Needed: the back of a slim remote control that lies in the palm or hangs on a nail. 60,000 a year.

All in mm, from the middle of its outer face; y toward the large key, z inward.

- Front: pill outline 112 x 36 at z 10, with a lip 1.62 inside that outline and 1.6 deep.
- Four spigots of the front, 4.4 diameter, come down to z 4.2 at (±10, 23) and (±9, -20), for 2.2 screws 6.5 long, with 4.2 heads, driven from behind.
- Circuit board: underside z 6.1, 29 wide; the large key's switch is at y 38 and must not bend the board.
- Coin cell, 20 x 3.2, at y -3.6 under the board, changed through a hatch. The hatch is 20.5 wide and runs from y -15.95 to 22.85 at its inner face, with a half-round upper end and edges bevelled 20 degrees. Its catches hook inward of z 1.6.
- Nail hole at y -38, 4 wide at z 6.

The hatch's upper catch settles the wall: it hooks from z 1.6, so the wall is 1.5 mm thick. I mould a tub in ABS, with sides drafted 1.5 degrees and a 5 mm radius round the bottom edge for the palm.

The hatch opening has the same 20 degree bevel, so the hatch can't be pushed through into the case. It leaves 0.05 mm all round the hatch.

If only snap catches held the hatch, a child might get it open and swallow the cell, which can kill. So a captive countersunk screw, 2.2 x 4.5, takes the place of the catch at the hatch's lower end. I ask the hatch's designer for a tongue to carry it, 7 mm wide and 1.5 mm thick with 1 mm corners, that reaches to y -23.5. The back has a recess 1.5 mm deep for that tongue, with 0.15 mm of room round it. The recess takes away the edge that a lower catch would hook on, so this back needs the hatch with the tongue.

The recess goes right through the wall, so a 1.5 mm floor lies behind it, 12 mm wide to join the posts on both sides. On the floor stands a 5 mm boss at (0, -20), bored 1.75 mm to z 5. It ends at z 5.9, 0.2 mm short of the board. The screw ends at z 4.5, which puts 3 mm of it in the boss. It needs a blunt end, because a point would take 1.8 mm of that.

Four posts support the board at z 6.1. Each is a socket that takes a spigot of the front with 0.2 mm of clearance. From outside, a well sinks the screw head to z 2.9, leaving a 1.3 mm floor to clamp against. The 6.5 mm screw then has 5.2 mm left for the spigot.

A slim post at y 38 stands directly under the large key's switch and backs the board there. The nail hole is a tube that widens from 4 mm at z 6 to 9.4 mm at the outer face, so it finds the nail easily.

CAD program (OpenSCAD, mm):

```openscad
// Remote back. A tub with round edges and an opening for the cell.

$fn = 96;
eps = 0.01;

PILOT = 1.75;
SCREW_CLEAR = 2.4;
HEAD_CLEAR = 4.6;
POST_D = 7;
REMOTE_L = 112;
REMOTE_W = 36;
REMOTE_T = 11.5;
REMOTE_WALL = 1.5;
REMOTE_RIM = REMOTE_T - REMOTE_WALL;
STOP_Y = (REMOTE_L - REMOTE_W) / 2;
HANG_Y = -STOP_Y;
HANG_D = 4;
HANG_JOINT_Z = 6;
REMOTE_BOARD_Z = 6.1;
REMOTE_SCREWS = [for (p = [[10, 23], [9, -20]], s = [-1, 1]) [s * p[0], p[1]]];
REMOTE_BOSS_D = 4.4;
REMOTE_BOSS_Z = 4.2;
REMOTE_HEAD_Z = 2.9;
HATCH_HALF = 10.3;
HATCH_YS = [-16, 22.9];
HATCH_BEVEL = 20;
// the hatch's tongue, which carries its captive screw
TONGUE_W = 7;
TONGUE_END = -23.5;
TONGUE_R = 1;
TONGUE_GAP = 0.15;
// wide enough to join the posts beside it
TONGUE_FLOOR_HALF = 6;
TONGUE_FLOOR_Z = 2 * REMOTE_WALL;
HATCH_SCREW = [0, -20];
HATCH_BOSS_D = 5;
HATCH_BOSS_Z = REMOTE_BOARD_Z - 0.2;
HATCH_HOLE_Z = 5;

hole = HANG_D / 2;
side = TONGUE_W / 2 + TONGUE_GAP;

// A rectangular pad or pocket between two x and two y, with corners of radius r at z0.
module pad(xs, ys, z0, z1, draft, r) {
    h = z1 - z0;
    hull()
        for (x = [xs[0] + r, xs[1] - r], y = [ys[0] + r, ys[1] - r])
            translate([x, y, z0])
                cylinder(h = h, r1 = r, r2 = r - h * tan(draft));
}

// Round bosses or holes, d across at z0, up or down to z1. They start eps before z0.
module pegs(points, d, z0, z1, draft = 0) {
    h = abs(z1 - z0);
    down = z1 < z0;
    for (p = points)
        translate([p[0], p[1], z0 + (down ? eps : -eps)])
            mirror([0, 0, down ? 1 : 0])
                cylinder(h = h + eps, r1 = d / 2 + eps * tan(draft), r2 = d / 2 - h * tan(draft));
}

// The back's form, inside a wall of that thickness; over raises its open top.
module remote_room(wall, over = 0) {
    draft = 1.5;
    r = 5 - wall;
    top_r = REMOTE_W / 2 - wall;
    floor_r = top_r - (REMOTE_RIM - wall) * tan(draft);
    arc_x = floor_r + r * tan(draft) - r / cos(draft);
    steps = 24;
    profile = concat(
        [[0, wall]],
        [for (i = [0 : steps])
            let (a = -90 + i * (90 - draft) / steps)
            [arc_x + r * cos(a), wall + r + r * sin(a)]],
        [[top_r + over * tan(draft), REMOTE_RIM + over], [0, REMOTE_RIM + over]]
    );
    hull()
        for (y = [-STOP_Y, STOP_Y])
            translate([0, y, 0])
                rotate_extrude()
                    polygon(profile);
}

// The bevelled opening for the cell's hatch: a half round at one end, small corners at the other.
module hatch_opening() {
    slope = tan(HATCH_BEVEL);
    more = REMOTE_WALL * slope;
    centre = HATCH_YS[1] - HATCH_HALF;
    corner_r = 1.5;
    corner_x = HATCH_HALF + more - corner_r;
    corner_y = HATCH_YS[0] - more + corner_r;
    // x, y and radius at z = 0
    rounds = [
        [0, centre, HATCH_HALF + more],
        [-corner_x, corner_y, corner_r],
        [corner_x, corner_y, corner_r]
    ];
    hull()
        for (c = rounds)
            translate([c[0], c[1], -eps])
                cylinder(h = REMOTE_WALL + 2 * eps,
                         r1 = c[2] + eps * slope,
                         r2 = c[2] - (REMOTE_WALL + eps) * slope);
}

module shell() {
    difference() {
        remote_room(0);
        remote_room(REMOTE_WALL, eps);
        hatch_opening();
        // Recess for the hatch's tongue
        pad([-side, side], [TONGUE_END - TONGUE_GAP, HATCH_YS[0] + 2],
            -eps, REMOTE_WALL + eps, 1, TONGUE_R);
    }
}

difference() {
    union() {
        shell();
        // Floor and boss for the hatch's tongue and its screw
        pad([-TONGUE_FLOOR_HALF, TONGUE_FLOOR_HALF], [TONGUE_END - 1.7, HATCH_YS[0] - 0.5],
            REMOTE_WALL, TONGUE_FLOOR_Z, 1, TONGUE_R);
        pegs([HATCH_SCREW], HATCH_BOSS_D, TONGUE_FLOOR_Z, HATCH_BOSS_Z, 1);
        pegs(REMOTE_SCREWS, POST_D + 0.2, REMOTE_WALL, REMOTE_BOARD_Z, 1);
        pegs([[0, STOP_Y]], 2.4, REMOTE_WALL, REMOTE_BOARD_Z, 1);  // backs the board under the stop key
        // Boss round the hanging hole
        pegs([[0, HANG_Y]], 2 * (hole + 3.4), REMOTE_WALL, HANG_JOINT_Z,
             atan((3.4 - 1.3) / (HANG_JOINT_Z - REMOTE_WALL)));
    }
    pegs([HATCH_SCREW], PILOT, REMOTE_WALL, HATCH_HOLE_Z, 0.5);
    pegs(REMOTE_SCREWS, REMOTE_BOSS_D + 0.2, REMOTE_BOARD_Z, REMOTE_BOSS_Z, 1);
    pegs(REMOTE_SCREWS, HEAD_CLEAR + 0.1, 0, REMOTE_HEAD_Z, 1);
    pegs(REMOTE_SCREWS, SCREW_CLEAR, REMOTE_HEAD_Z, REMOTE_BOSS_Z + eps);
    pegs([[0, HANG_Y]], 2 * (hole + 2.7), 0, HANG_JOINT_Z + eps, atan(2.7 / HANG_JOINT_Z));
}
```
